- Job: the front cross member of a tracked mower's frame. It carries a dozer blade's pivots and its actuator.
- It joins the flat inner faces of two side tubes, 810 mm apart and 40 mm high.
- From its middle: the actuator's two lugs sit 16.5 mm to each side; the blade's pivot brackets are centred 384.5 mm to each side.
- Load: the actuator stalls at 12 kN, pulling forward and up to 30° downward at the lugs. The pivot brackets hold against it.
- Outdoors, hosed down, in rough rental use.
- 300 a year.
- Little money for tooling.

The actuator's pull is mostly horizontal, so the section should be deep fore and aft, while the side tubes limit its height to 40 mm. I take a standard 80 × 40 × 4 mm tube in S235, laid flat and sawn square to 810 mm.

At 30° the pull splits into 10.4 kN forward and 6 kN down. The lever from bracket to lug is 368 mm. That gives 1.91 kN·m on 16.2 cm³ and 1.10 kN·m on 10.7 cm³, or 118 + 103 = 221 MPa. Yield is 235 MPa, so the tube holds a stall with little in hand. A 40 × 40 × 3 mm tube, with 4.7 cm³, would reach about 410 MPa from the forward part alone.

The closed section also takes the twist from lugs that stand above it. It needs no holes, since everything is welded on.

The model, in CadQuery:

```python
"""Front tube. Takes the dozer's brackets at its ends and its actuator's pull in the middle.
Its origin is the centre of one end: Z runs along the tube, X fore and aft."""

import cadquery as cq

TUBE, TUBE_WALL = 40, 3
FRAME_Y = 445
INNER_Y = FRAME_Y - TUBE
FRONT_TUBE = (80, 40, 4)


def box_section(w, h, wall):
    """A cold-formed hollow section (EN 10219)."""
    outer = cq.Sketch().rect(w, h).vertices().fillet(2 * wall).reset()
    inner = cq.Sketch().rect(w - 2 * wall, h - 2 * wall).vertices().fillet(wall).reset()
    return outer.face(inner, mode="s")


def make_tube(length, w=TUBE, h=TUBE, wall=TUBE_WALL):
    return cq.Workplane("XY").placeSketch(box_section(w, h, wall)).extrude(length)


result = make_tube(2 * INNER_Y, *FRONT_TUBE)
```
